The landing gear of a 21 kg drone is a pair of sprung tubes that cross under its belly. Each tube is pinned at two places, and must rock there as it springs. This part is one such support.

1. Datum: the centre of the pin, an M4 bolt lying fore and aft. The tube is 14 mm across and runs sideways through this point.
2. The support hangs from a flat plate 25 mm above the datum. Two M4 screws come down through the plate, 6 mm ahead of the bolt's centre and 6 mm behind it, and reach 6 mm below its face.
3. It passes through the belly skin about 10 mm above the datum; keep the opening small.
4. In the worst landing, with the feet caught, the bolt pushes up with 1.3 kN.
5. Wet, dirty ground. 480 a year.

A plain fork does the job: the tube sits between two cheeks, and the bolt crosses all three. It is milled from 6061-T6 bar, drilled and tapped in a jig, and anodised against wet ground.

The block is 12 x 23 mm in plan, so the skin needs only a small opening. The fork is 14.2 mm wide, which gives the tube 0.1 mm a side, and its roof is 8.5 mm above the bolt. That leaves 1.5 mm over the tube for rocking. The cheeks end level with the tube's underside.

Each cheek is 4.4 mm thick. At 1.3 kN the bolt bears on them with 1,300 / (2 x 4.4 x 4) = 37 MPa. Landing pushes the solid top of the block against the plate, so the two M4 screws do not carry that push. Their holes are drilled 10.5 mm deep, clear of the 6 mm that the screws enter.

The part in OpenSCAD (millimetres):

```openscad
// Arch bracket. A fork round the cross bolt, which lies along y at the origin; the arch rocks in it as it springs.

$fn = 96;

PLATE_T = 2;
ROOT_H = 48;
DECK_TOP = -ROOT_H / 2;
DECK_Z = DECK_TOP - PLATE_T;
ARCH_D = 14;
ARCH_Z = -55;
BRACKET = [12, 23, 3];
BRACKET_TOE = 7;
BRACKET_FORK = [ARCH_D + 0.2, 15.5];
BRACKET_HOLES = [-6, 6];
BRACKET_DRILL_DEPTH = 10.5;
ARCH_BOLT_HOLE = 4.1;
GEAR_T = 4;
GEAR_Z = DECK_Z - GEAR_T;

top = GEAR_Z - ARCH_Z;
eps = 0.01;

module rounded_rectangle(x, y, r) {
    offset(r = r)
        square([x - 2 * r, y - 2 * r], center = true);
}

module bracket() {
    difference() {
        translate([0, 0, -BRACKET_TOE])
            linear_extrude(height = BRACKET_TOE + top)
                rounded_rectangle(BRACKET[0], BRACKET[1], BRACKET[2]);

        translate([-BRACKET[0] / 2 - eps, -BRACKET_FORK[0] / 2, -BRACKET_TOE - eps])
            cube([BRACKET[0] + 2 * eps, BRACKET_FORK[0], BRACKET_FORK[1] + eps]);

        rotate([90, 0, 0])
            cylinder(h = BRACKET[1] + 2 * eps, d = ARCH_BOLT_HOLE, center = true);

        for (v = BRACKET_HOLES)
            translate([0, v, top - BRACKET_DRILL_DEPTH])
                cylinder(h = BRACKET_DRILL_DEPTH + eps, d = 4);
    }
}

bracket();
```
